- The stiff base of a weight bench's head pad, under foam and a stretched cover.
- Datum: the bench's axle, y toward the head, x from the middle. The finished pad is a 127 mm radius arc about y = 632, with straight flanks to two 51 mm corners centred at x = ±28.5, y = 792.
- The cover is 1 mm thick. It wraps the edge and is fixed under the board, where 10 mm fasteners must not reach the foam.
- Two steel rails, 20 mm wide, run below at x = ±56.65 and end at y = 775.
- An M8 bolt comes up through each rail at y = 690 and ends 13.4 mm above the rail's face. The board lies 1 mm above that face.
- Nothing hard may stand above the board's top.
- Load: 800 N down at the head end; 400 N up from a 50 mm wide bar at x = 0, y = 777.
- 10,000 a year.

Plywood holds staples, spreads the load and can be routed to any outline, so the board is 15 mm plywood. Its edge is 2.5 mm inside the finished pad all round, which leaves room for the cover to wrap it.

The bolts need threads that can't turn or stand proud. I use pronged M8 T-nuts, driven in from above. Each has a 10 mm hole at x = ±56.65, y = 690, with a recess 23 mm across and 1.5 mm deep for its flange. The holes' centres are more than 50 mm from the edge, so the prongs won't split it.

The T-nut needs 12.5 mm of depth, so a 12 mm board would be too thin. At 15 mm the bolt still gets almost 10 mm of thread, and 10 mm staples end well short of the foam.

Beyond the rails' ends the board is a cantilever, about 170 mm wide: 800 x 66 / (170 x 15² / 6) = 8 MPa, low for plywood.

The model, in FreeCAD:

```python
"""Head board."""

from math import acos, atan2, cos, hypot, pi, sin
import FreeCAD as App
import Part
from FreeCAD import Vector

MAIN = (80, 40, 2, 12)
SHEET = 3
PLAY = 0.25
BACK_HUB_L = 22.8
HEAD_BOLTS = (690,)
BUSH_FLANGE = 2
CLOTH = 1
BOARD_T = 15
BOARD_INSET = 2.5
TNUT_D = 10
TNUT_FLANGE = 1.5
TNUT_SEAT = 23
HEAD_AT, HEAD_R, HEAD_END, HEAD_CORNER, HEAD_FLAT = 632, 127, 843, 51, 57

SIDES = (-1, 1)
BACK_RAIL_X = MAIN[0] / 2 + SHEET + PLAY + BUSH_FLANGE + BACK_HUB_L / 2
BOARD_TOP = CLOTH + BOARD_T


def arc_point(center, radius, angle):
    return center + Vector(radius * cos(angle), radius * sin(angle), 0)


def head_outline(inset):
    x, y = HEAD_FLAT / 2, HEAD_END - HEAD_CORNER - HEAD_AT
    flank = atan2(y, x) - acos((HEAD_R - HEAD_CORNER) / hypot(x, y))
    middle = (flank + pi / 2) / 2
    chin, chin_r = Vector(0, HEAD_AT, CLOTH), HEAD_R - inset
    right, left = Vector(x, HEAD_AT + y, CLOTH), Vector(-x, HEAD_AT + y, CLOTH)
    corner_r = HEAD_CORNER - inset

    chin_left = arc_point(chin, chin_r, pi - flank)
    chin_right = arc_point(chin, chin_r, flank)
    right_low = arc_point(right, corner_r, flank)
    right_top = arc_point(right, corner_r, pi / 2)
    left_top = arc_point(left, corner_r, pi / 2)
    left_low = arc_point(left, corner_r, pi - flank)
    curves = [
        Part.Arc(chin_left, arc_point(chin, chin_r, -pi / 2), chin_right),
        Part.LineSegment(chin_right, right_low),
        Part.Arc(right_low, arc_point(right, corner_r, middle), right_top),
        Part.LineSegment(right_top, left_top),
        Part.Arc(left_top, arc_point(left, corner_r, pi - middle), left_low),
        Part.LineSegment(left_low, chin_left),
    ]
    return Part.Wire([curve.toShape() for curve in curves])


def bolt_places(x, rows):
    return [(s * x, y) for y in rows for s in SIDES]


HEAD_HOLES = bolt_places(BACK_RAIL_X, HEAD_BOLTS)

result = Part.Face(head_outline(BOARD_INSET)).extrude(Vector(0, 0, BOARD_T))
for x, y in HEAD_HOLES:
    hole = Part.makeCylinder(TNUT_D / 2, BOARD_T, Vector(x, y, CLOTH))
    seat = Part.makeCylinder(TNUT_SEAT / 2, TNUT_FLANGE, Vector(x, y, BOARD_TOP - TNUT_FLANGE))
    result = result.cut(hole).cut(seat)

Part.show(result)
```
